- Double gear in the wheel drive of a robot vacuum cleaner, first of three reductions.
- It turns on a fixed steel pin of 2 mm, in grease.
- Datum: gearbox floor at z 0. The lid's boss limits the gear at z 7.25.
- Driven by an acetal pinion: 12 teeth, shift +0.3, z 0.3 to 3.7, 17.1 mm away.
- Drives an acetal gear: 45 teeth, shift −0.3, z 3.9 to 7.1, 17.1 mm away on the opposite side.
- All teeth: module 0.6, 20°.
- The gearbox wall leaves 14.7 mm of radius.
- The motor runs at 4,500 rpm and gives 4 mN m, 10.4 at peak.
- 1,000 h of life, quiet enough for a living room.
- 600,000 a year.

Centre distance and module fix the teeth: 17.1 mm needs 57 in each mesh, so the large gear has 45 and the small one 12. Each stage reduces 3.75 to 1. The shifts of −0.3 and +0.3 answer the mates, and thicken the small gear's roots.

Both mates are acetal, so this one is PA6; unlike plastics wear each other less. At peak the small gear pushes with 10.4 × 3.75 × 0.9 / 3.6 = 9.7 N. Over 3.1 mm of contact and a form factor of 0.3 that is 17 MPa, which PA6 bears.

Both gears are one moulding, 6.8 mm long, with 0.45 mm of end play. The bore is 2.1 mm. A ring-shaped recess thins the large gear's web to 2 mm, which evens out the shrinkage and keeps the teeth round.

The gate sits in a well 0.6 mm deep in the large gear's face, so its stub can't rub on the gearbox floor.

The model, in CadQuery:

```python
"""First gear."""

import math
import cadquery as cq

MODULE, BACKLASH, PINION, SPUR = 0.6, 0.16, 12, 45
SHIFT = 0.3
FACE_WIDTH = 3.2
LAYER = 3.6
GATE_R, GATE_WELL = 3.5, (2.2, 0.6)  # where the gears are gated


def polar(radius, angle):
    return radius * math.cos(math.radians(angle)), radius * math.sin(math.radians(angle))


def gear_plan(teeth, shift, height=0):
    """Involute teeth of 20 degrees, the first on +X."""
    pressure, pitch = math.radians(20), MODULE * teeth / 2
    base, tip, root = pitch * math.cos(pressure), pitch + MODULE * (0.95 + shift), pitch - MODULE * (1.25 - shift)
    thickness = math.pi / 2 + 2 * shift * math.tan(pressure) - BACKLASH / 2 / MODULE

    def half_angle(radius):
        roll = math.acos(min(base / radius, 1))
        return math.degrees(thickness / teeth + math.tan(pressure) - pressure - math.tan(roll) + roll)

    radii, step = (base, (base + tip) / 2, tip), 360 / teeth
    plan = cq.Workplane("XY", origin=(0, 0, height)).moveTo(*polar(base, -half_angle(base)))
    for k in range(teeth):
        middle = step * k
        rising, falling = ([polar(r, middle + way * half_angle(r)) for r in radii] for way in (-1, 1))
        following = middle + step - half_angle(base)
        plan = (
            plan.threePointArc(rising[1], rising[2])
            .lineTo(*falling[2])
            .threePointArc(falling[1], falling[0])
            .lineTo(*polar(root, middle + half_angle(base)))
            .lineTo(*polar(root, following))
            .lineTo(*polar(base, following))
        )
    return plan.close()


spur = gear_plan(SPUR, -SHIFT).extrude(FACE_WIDTH)
pinion = gear_plan(PINION, SHIFT, FACE_WIDTH).extrude(LAYER)

recess = (
    cq.Workplane("XY", origin=(0, 0, FACE_WIDTH - 1.2))
    .circle(MODULE * (SPUR / 2 - 4.5))
    .circle(MODULE * (PINION / 2 + 2))
    .extrude(2.2)
)
bore = cq.Workplane("XY", origin=(0, 0, -1)).circle(2.1 / 2).extrude(2 * LAYER + 1)

# It sinks the gate's vestige below a gear's face.
gate_well = cq.Workplane("XY").center(GATE_R, 0).circle(GATE_WELL[0] / 2).extrude(GATE_WELL[1], taper=10)

result = spur.union(pinion).cut(recess).cut(bore).cut(gate_well)
```
